- Houses the relief valve of a coffee boiler, which must open at 2.5 bar gauge and close again.
- Datum: the washer's outer face; depths run into the boiler.
- Boiler wall: tapped M8 x 0.75 from 0.9 to 8.3 mm deep. The washer, 8.2 mm bore and 11.5 outside, lies in an 11.8 mm spot face that is 1 mm deep.
- Inside go a 4 mm steel ball and a spring, 4 mm outside and 5.2 mm long when fitted, that presses with 1.8 N.
- A cover closes the outer end: flange 5.5 mm across and 0.8 thick, with a 4.4 mm nose pointing out and a 2.4 mm vent through both. It must never come loose.
- Steam at up to about 150 °C; food contact.
- Quantity: 200,000 a year.

Spring force and opening pressure fix the seat: 1.8 N / 0.25 MPa = 7.2 mm², so the inlet is 3 mm, which has 7.1 mm². The 5 mm bore leaves another 7.1 mm² round the ball for steam.

The body is turned from C260 brass hexagon bar. The 10 mm hexagon measures 11.5 mm over its corners and turns freely in the spot face. A 1.5 mm relief under the head lets the thread run out.

The seat lies 5 mm deep. With the ball on it, the 5.2 mm spring ends at the floor of the cover's pocket, 2.7 mm above the datum. The pocket is 5.6 mm wide and 0.8 deep.

A lip is folded over the cover's flange, down to a 4.6 mm opening. This needs a ductile brass, and leaves no thread that could work loose.

The model, in FreeCAD:

```python
"""Valve body."""

import math

import FreeCAD as App
import Part
from FreeCAD import Vector

VALVE_AF = 10
VALVE_HEAD = 3.5
VALVE_LIP_D = 6.6
VALVE_LIP_H = 0.7
NOSE_D = 4.4
VALVE_D = 8
VALVE_L = 8.5
VALVE_RELIEF_D = 6.9
VALVE_RELIEF_W = 1.5
INLET_D = 3
INLET_Z = -5
VALVE_BORE = 5
COVER_D = 5.6
COVER_T = 0.8
HEX_CHAMFER = [(6, VALVE_HEAD - 0.8), (4.7, VALVE_HEAD)]
COVER_Z = VALVE_HEAD - COVER_T

major, relief, bore, corner = VALVE_D / 2, VALVE_RELIEF_D / 2, VALVE_BORE / 2, VALVE_AF / math.sqrt(3)
top = VALVE_HEAD + VALVE_LIP_H
lip = [(VALVE_LIP_D / 2, top), (NOSE_D / 2 + 0.1, top), (NOSE_D / 2 + 0.1, VALVE_HEAD), (COVER_D / 2, VALVE_HEAD)]

profile = [(INLET_D / 2, -VALVE_L), (major - 0.5, -VALVE_L), (major, 0.5 - VALVE_L), (major, -VALVE_RELIEF_W), (relief, -VALVE_RELIEF_W),
           (relief, 0), (HEX_CHAMFER[0][0], 0), *HEX_CHAMFER, (VALVE_LIP_D / 2, VALVE_HEAD), *lip,
           (COVER_D / 2, COVER_Z), (bore, COVER_Z), (bore, INLET_Z), (INLET_D / 2, INLET_Z)]
points = [Vector(r, 0, z) for r, z in profile]
body = Part.Face(Part.makePolygon(points + points[:1])).revolve(Vector(0, 0, 0), Vector(0, 0, 1), 360)

lip_edges = [
    e for e in body.Edges
    if isinstance(e.Curve, Part.Circle)
    and abs(e.Curve.Radius - VALVE_LIP_D / 2) < 1e-6
    and abs(e.Curve.Center.z - top) < 1e-6
]
body = body.makeFillet(0.5, lip_edges)

corners = [
    Vector(corner * math.cos(math.radians(60 * i)), corner * math.sin(math.radians(60 * i)), -2 * VALVE_L)
    for i in range(6)
]
hexagon = Part.Face(Part.makePolygon(corners + corners[:1])).extrude(Vector(0, 0, 4 * VALVE_L))

result = body.common(hexagon)
Part.show(result)
```
